On the tray of a disc player sits a long trim bar. Pressing its right end opens the tray. Datum: x from the cabinet's middle, z from the shelf, depth behind the front panel's face, mm.

The bar shows through a 1.9 thick fascia, flush with the panel, whose opening runs x −204.6 to −62.4, z 61.2 to 69.3. Behind the fascia is the tray's front plate, depth 1.9 to 4, with two 2.6 holes at x −190 and −143, z 65.25, for fixing. Behind the bar the plate is open from x −135 to −71, then recessed 1.2, and a channel 4 wide runs down from there at x −80 to z 55.2.

The switch is on the cabinet, at x −80, z 56.3, its top at depth 8.9. Leave 0.4 of play; it clicks 0.25 later. The tray's floor, from z 62.5 up, lies behind the plate. Make 20,000 a year.

One piece of ABS can be trim, hinge and pusher together, so nothing needs a pivot or return spring.

The bar is 141 x 7.5 mm and stands 1.5 mm proud of the fascia. Two 2.5 mm pegs place its left part in the plate, and glue holds it. From x −135 a neck 6 mm long is thinned to 1.8 mm, and the rest of the bar, 3.4 mm thick, swings inwards on it.

At the switch the bar moves 0.65 mm on a lever of 52 mm from the neck's middle, a turn of 0.0125 rad. The neck's surface then sees about 2300 x 0.9 x 0.0125 / 6 = 4 MPa, low enough for years of use.

A finger 3 mm wide runs down the channel, under the tray's floor, and back to depth 8.5, which leaves the 0.4 mm of play. Eleven grooves across the right end show where to press. The ends have 0.6 mm of room, so the gate's scar can sit on the left one.

The model, in CadQuery:

```python
"""Open bar. x is the brief's x, y is the brief's z, and z points from the panel's face toward the user, so depths are negative."""

import cadquery as cq

DRAFT = 0.6
FACE = 4
TRAY_X = -133.5
FASCIA, FASCIA_T = (TRAY_X - 74.5, TRAY_X + 74.5, 55, 81.5), 1.9
BAR = (TRAY_X - 70.5, TRAY_X + 70.5, 61.5, 69)
BAR_ROOT, BAR_PEGS, RIBS, RIB_PITCH = -135, [(-190, 65.25), (-143, 65.25)], 11, 3.3
OPEN_SWITCH, OPEN_PLAY = (-80, 56.3), 0.4  # the play is right once the tray's front lies flush with the panel
KEY_OUT = 1.5
SWITCH_Y = 8.9
RAIL_Z = 62.5

x = OPEN_SWITCH[0]
bar_y = (BAR[2] + BAR[3]) / 2
back = cq.Workplane("XY", origin=(0, 0, -FASCIA_T))

outline = cq.Sketch().rect(BAR[1] - BAR[0], BAR[3] - BAR[2]).vertices().fillet(0.9)
bar = (
    cq.Workplane("XY", origin=(TRAY_X, bar_y, -FASCIA_T))
    .placeSketch(outline)
    .extrude(KEY_OUT + FASCIA_T, taper=DRAFT)
    .faces(">Z")
    .edges()
    .chamfer(0.4)
)

ribs = (
    cq.Workplane("XY", origin=(BAR[1] - 2.5 - (RIBS - 1) * RIB_PITCH / 2, bar_y, KEY_OUT))
    .rarray(RIB_PITCH, 1, RIBS, 1)
    .rect(1.2, 9)
    .extrude(-0.6)
)
bar = bar.cut(ribs)

# the neck that bends
neck = back.center(BAR_ROOT + 3, bar_y).rect(6, 9).extrude(FASCIA_T - 0.3)
bar = bar.cut(neck)

pegs = back.pushPoints(BAR_PEGS).circle(2.5 / 2).extrude(0.2 - FACE + FASCIA_T)
bar = bar.union(pegs)

foot = back.center(x, BAR[2] + 2).rect(3, 4).extrude(-1)
bar = bar.union(foot)

# finger to the switch
finger_low, finger_high = FASCIA[2] + 0.6, RAIL_Z - 0.4
finger = (
    back.center(x, (finger_low + finger_high) / 2)
    .rect(3, finger_high - finger_low)
    .extrude(OPEN_PLAY - SWITCH_Y + FASCIA_T, taper=DRAFT)
)
bar = bar.union(finger)

result = bar
```
